The rod of a hydraulic cylinder that helps hold up a robot's arm. It only ever pulls. Distances in mm from the face of its eye.
- Eye: M24 thread, 38 deep, drawn up with 300 N m (62 kN) in assembly. Something must hold the rod meanwhile.
- Piston: its floor is at 365, with a recess 36 across and 12 deep round the rod. An M16 screw comes through it, reaching 22 into the rod. Oil must not leak past this joint.
- Guide bush, seal and wiper for a 36 rod; the wiper comes as near as 19 to the eye. In assembly all three, already in the cylinder's head, are slid on over the rod's eye end, before the eye is on.
- Pull 31 kN at rest, up to 41 kN in a fast move, 60 kN when the safety disc bursts.
- Oil up to 224 bar inside, abrasive dust outside.
- 1,000 a year.

The seal wants a hard, smooth track and the dust wants to scratch it, so the rod is C45, ground, hard-chromed and polished to 35.9.

The eye's end has an M24 stud. Behind its thread is a relief of 19.6 with a radius of 1.2, so that the eye seats flat on the rod's shoulder. This is the smallest section, 302 mm²: 41 kN gives 136 N/mm² and the 62 kN of tightening 205.

Two flats, 32 across, hold the rod while the eye is tightened. They take up the first 13 mm beside the eye. The wiper stops at 19, so at work it never rides over their edges. In assembly, though, seal and wiper must cross the flats, and a square end would leave a sharp step, 1.95 deep, that can cut both. So each flat ends in a ramp of 30 degrees, which runs out at 16.4 and so still clears the wiper, and all edges of the flats are rounded to 0.5 before chroming and polished after it.

The piston's end is tapped M16 and enters the recess. An O-ring groove, 31 across at its floor, lies 3 mm from the end and closes that joint. Both ends of the rod are chamfered, so that they don't cut the seals. At the piston's end 45 degrees do for the O-ring, but at the eye's end they would be too steep for the rod's seal, whose lips go on first. There the chamfer, 2 deep, has 30 degrees and is 3.5 long, with its outer edge rounded to 0.5 and polished like those of the flats. All these edges are blunt, so the rounding takes off 0.03 at most; it is a finish to be called for on the drawing, and the model below leaves it out.

The part in CadQuery (millimetres):

```python
"""Piston rod. The origin is the middle of the eye's bore: the eye's face is at z = -85, and the piston lies toward -z."""

import math
import cadquery as cq

SLIP = 0.1
PITCH = 2
TAP_DRILL = 14

GROOVE_WIDTH = 4.2
GLAND = 2.5
ROD_D = 36
EYE_L = 85
ROD_SPAN = (-450, -EYE_L)
PISTON_FLOOR = 23
ROD_GROOVE = (ROD_D - 2 * GLAND, ROD_SPAN[0] + 3, GROOVE_WIDTH)
PISTON_SCREW = (16, 45)  # size, length
ROD_R = (ROD_D - SLIP) / 2
ROD_RELIEF, RELIEF_R = (9.8, 7 - EYE_L), 1.2  # behind the thread, with a 30 degree flank
ROD_FLATS = (32, -EYE_L - 13, -EYE_L)  # across, from z to z: a spanner holds the rod here, clear of the wiper, while the eye is drawn to 300 N m (62 kN)
# Seal and wiper are slid on over this end: a 30 degree chamfer, so deep, and a 30 degree ramp behind each flat spread their lips.
# Finish: the chamfer's outer edge and all edges of the flats are rounded to 0.5 before chroming and polished after it.
ROD_LEAD = 2

bottom, top = ROD_SPAN[0], 32 - EYE_L
floor, groove_z, groove_width = ROD_GROOVE
PISTON_ROD = [
    (0, bottom),
    (ROD_R - 1, bottom),
    (ROD_R, bottom + 1),
    (ROD_R, groove_z),
    (floor / 2, groove_z),
    (floor / 2, groove_z + groove_width),
    (ROD_R, groove_z + groove_width),
    (ROD_R, -EYE_L - math.sqrt(3) * ROD_LEAD),
    (ROD_R - ROD_LEAD, -EYE_L),
    (ROD_RELIEF[0], -EYE_L),
    (ROD_RELIEF[0], ROD_RELIEF[1] - math.sqrt(3) * (12 - ROD_RELIEF[0])),
    (12, ROD_RELIEF[1]),
    (12, top - 2),
    (10, top),
    (0, top),
]

rod = (
    cq.Workplane("XZ")
    .polyline(PISTON_ROD)
    .close()
    .revolve(360, (0, 0, 0), (0, 1, 0))
    .edges(cq.selectors.RadiusNthSelector(0))  # both ends of the relief
    .fillet(RELIEF_R)
)

# a flat on either side, each with its ramp
across, low, high = ROD_FLATS
flat, out = across / 2, ROD_D / 2 + 2  # from the axis: a flat, and the end of its cutter outside the rod
cutter = (
    cq.Workplane("XZ")
    .polyline([(flat, high), (flat, low), (out, low - math.sqrt(3) * (out - flat)), (out, high)])
    .close()
    .extrude(ROD_D / 2, both=True)
)

# the piston screw's tapped hole, with its point and countersink
size, length = PISTON_SCREW
engaged = length - PISTON_FLOOR
tap_depth = engaged + 2 * PITCH
depth = math.ceil(engaged + 4.5 * PITCH)
wide, drilled, mouth = size / 2, TAP_DRILL / 2, (size + 0.6) / 2
screw_hole = (
    cq.Workplane("XZ", origin=(0, 0, bottom))
    .polyline([
        (0, 0),
        (mouth, 0),
        (wide, mouth - wide),
        (wide, tap_depth),
        (drilled, tap_depth),
        (drilled, depth),
        (0, depth + drilled / math.tan(math.radians(59))),
    ])
    .close()
    .revolve(360, (0, 0, 0), (0, 1, 0))
)

result = rod.cut(cutter).cut(cutter.mirror("YZ")).cut(screw_hole)
```
